This beam presses on the front of a transformer's upper yoke and carries half the crane load. Datum: mid-length, on the yoke's axis, at the beam's back face; x along, z up.

- Tie plates behind it at x = −525, 0 and 525: each hangs on a pin with a 19.95 mm spigot at z −40, and has an M16 bolt at z 0.
- M16 rods to the rear beam: x ±665 at z 35, x ±695 at z −35.
- Six M12 screws press the coils down and thrust up on the beam: 130 mm each side of every tie plate, 32 in front of the back face, 4.3 kN each when hot.
- Lifting lugs on top at x ±450, 15 kN up on each.
- Also band lugs at x ±262.5, busbar brackets at each tie plate.
- Rating plate carrier: two M8 at x −740, z ±40.

Length at most 1800. Dry room, 300 a year.

A channel suits all of this: a flat back for the yoke, a web for pins and rods, and a lower flange for the screws. I take S235, 140 x 55 x 8. No mill rolls that size: the nearest stock channel, UPN 140, is 60 wide, with a 7 mm web and tapered flanges. So at 300 a year it is welded from 8 mm flats, a 140 mm web with two 47 mm flanges butted to its front by full-penetration welds, then straightened and jig-drilled, which needs no dies. It is 1610 long, which carries the holes at x 695 with room beyond.

At the middle the crane gives 15 × 450 − 10 × 525 = 1.5 kN m, and the screws add 4.3 × 130 = 0.56 kN m. On about 65,000 mm³, with the holes already taken off, that is 32 MPa.

The lower flange works harder. A screw's 4.3 kN acts 24 mm from the web; spread over some 60 mm of flange it gives about 160 MPa, below the 235 MPa yield. The six screw holes are tapped M12 through the flange.

The web has 20 mm holes for the spigots and 17.5 mm for rods and tie bolts. Two 11 mm holes lie near the right end.

The part in CadQuery (millimetres):

```python
"""Upper front clamp."""

import math
import cadquery as cq

FRONT = -1
PITCH = 525
PHASE_X = (-PITCH, 0, PITCH)  # phases C, B, A
CLEAR = {4: 4.5, 8: 9, 10: 11, 12: 13.5, 16: 17.5}
CHANNEL_H, CHANNEL_B, CHANNEL_T = 140, 55, 8
CLAMP_L = 1610
WEB_Y = 155  # from the middle of the core to the clamp's back
ROD_X, ROD_Z, ROD_STAGGER = 665, 35, 30
UPPER_RODS = [(s * x, z) for s in (-1, 1) for x, z in ((ROD_X, ROD_Z), (ROD_X + ROD_STAGGER, -ROD_Z))]
END_HOLE_D, END_HOLE_X = 11, 790
UPPER_END_HOLES = (15, -35)
CARRIER_X = -800
CARRIER_BOLT_AT = 60
CARRIER_BOLT_PITCH = 80
CLAMP_PIN_Z = -40
SPIGOT_HOLE = 20
COIL_ARC_Y = 70
BLOCK_ANGLE = 42
PRESS_R = 175
PRESS_X = PRESS_R * math.cos(math.radians(BLOCK_ANGLE))
PRESS_Y = COIL_ARC_Y + PRESS_R * math.sin(math.radians(BLOCK_ANGLE))
PRESS_XS = [x + s * PRESS_X for x in PHASE_X for s in (-1, 1)]


def channel_section(side):
    """The back lies on x = 0, and the flanges point to that side."""
    return (
        cq.Sketch()
        .push([(side * CHANNEL_B / 2, 0)])
        .rect(CHANNEL_B, CHANNEL_H)
        .reset()
        .push([(side * (CHANNEL_B / 2 + CHANNEL_T), 0)])
        .rect(CHANNEL_B, CHANNEL_H - 2 * CHANNEL_T, mode="s")
        .reset()
    )


def upper_clamp_holes(web=()):
    """Web and lower flange holes, each as (x, across, d)."""
    rods = [(x, z, CLEAR[16]) for x, z in UPPER_RODS]
    ties = [hole for x in PHASE_X for hole in ((x, 0, CLEAR[16]), (x, CLAMP_PIN_Z, SPIGOT_HOLE))]
    screws = [(x, PRESS_Y, 12) for x in PRESS_XS]
    return [*rods, *ties, *web], screws


CARRIER_HOLES = [(CARRIER_X + CARRIER_BOLT_AT, b * CARRIER_BOLT_PITCH / 2) for b in (-1, 1)]
UPPER_FRONT_HOLES = upper_clamp_holes(web=[(END_HOLE_X, z, END_HOLE_D) for z in UPPER_END_HOLES]
                                      + [(x, z, 8) for x, z in CARRIER_HOLES])


def clamp(side, web, lower_flange):
    """A clamp with its back on y = 0."""
    channel = cq.Workplane("YZ").placeSketch(channel_section(side)).extrude(CLAMP_L / 2, both=True)
    for x, z, d in web:
        channel = channel.cut(
            cq.Workplane("XZ").moveTo(x, z).circle(d / 2).extrude(CHANNEL_T, both=True)
        )
    for x, y, d in lower_flange:
        channel = channel.cut(
            cq.Workplane("XY").moveTo(x, side * (y - WEB_Y)).circle(d / 2).extrude(-CHANNEL_H / 2)
        )
    return channel


result = clamp(FRONT, *UPPER_FRONT_HOLES)
```
